Under each rear motor of a spraying drone hangs a tube with an atomizer at its foot. Design the piece that holds the tube to the motor's clamp. Depths run down from the clamp's flat underside, on the motor's axis.

- Clamp: the flat is 88 mm long along the arm and 20 mm wide across it, with a 2 mm slit along its middle. It has four M4 threads, 8.2 mm deep, at ±13 mm along the arm and ±5.5 mm across. A 6 mm hole on the axis brings down a 3 mm lead.
- Tube: aluminium, 15.9 mm outside, coaxial. Its top end is 6 mm down, and a 3.2 mm hole crosses it at 21 mm.
- Tube and atomizer weigh 0.22 kg, or 6.5 N in a 3 g landing.
- It must come off with hand keys.
- Constantly wet with pesticide drift. 800 a year.

The load is small and the place is always wet, so I use acetal: it doesn't corrode and turns cleanly from rod. At 800 a year that avoids a mould.

The head is 28 mm deep. A 16 mm bore guides the tube over 22 mm of its length, and above it a 6 mm floor stops the tube, with a 6 mm hole for the lead. An M3 bolt crosses head and tube at 21 mm.

The four M4 screws go up from below, in 8 mm counterbores that leave 9 mm of acetal under the clamp. M4 x 16 screws then reach 7 mm into the threads. The counterbores fix the diameter: they stand 2.1 mm clear of the bore, and a 40 mm body leaves 1.9 mm outside them. At the top the body widens to 50 mm, to lengthen the seat along the arm. Across the arm the seat stays 20 mm wide, as the clamp's flat is, and the rim overhangs it.

The model, in CadQuery:

```python
"""Stalk head."""

import cadquery as cq

STALK_LEAD_D = 6
HEAD_D, HEAD_LOW_D, HEAD_HIGH, HEAD_FLOOR, HEAD_BOLT, HEAD_SCREWS = 50, 40, 28, 6, 21, [(x, y) for x in (-13, 13) for y in (-5.5, 5.5)]


def turned(profile):
    """A body of revolution from (diameter, place along the axis)."""
    points = [(d / 2, h) for d, h in profile]
    return cq.Workplane("XZ").polyline(points).close().revolve(360, (0, 0, 0), (0, 1, 0))


CLEAR = {3: 3.4, 4: 4.5, 5: 5.5, 6: 6.4, 8: 9}

HEAD_SEAT = 9
HEAD_BORE = 16
HEAD_OUTSIDE = [(HEAD_LOW_D - 2, -HEAD_HIGH), (HEAD_LOW_D, 1 - HEAD_HIGH), (HEAD_LOW_D, -16), (HEAD_D, -3), (HEAD_D, 0)]
HEAD_CROSS = 3.2
HEAD_SINK = 8

head = turned([*HEAD_OUTSIDE, (STALK_LEAD_D, 0), (STALK_LEAD_D, -HEAD_FLOOR), (HEAD_BORE, -HEAD_FLOOR), (HEAD_BORE, 0.5 - HEAD_HIGH), (HEAD_BORE + 1, -HEAD_HIGH)])
head = (
    head.faces("<Z")
    .workplane(origin=(0, 0, -HEAD_HIGH))
    .pushPoints(HEAD_SCREWS)
    .cboreHole(CLEAR[4], HEAD_SINK, HEAD_HIGH - HEAD_SEAT)
)
head = head.cut(
    cq.Workplane("XZ", origin=(0, 0, -HEAD_BOLT)).circle(HEAD_CROSS / 2).extrude(HEAD_LOW_D, both=True)
)

result = head
```
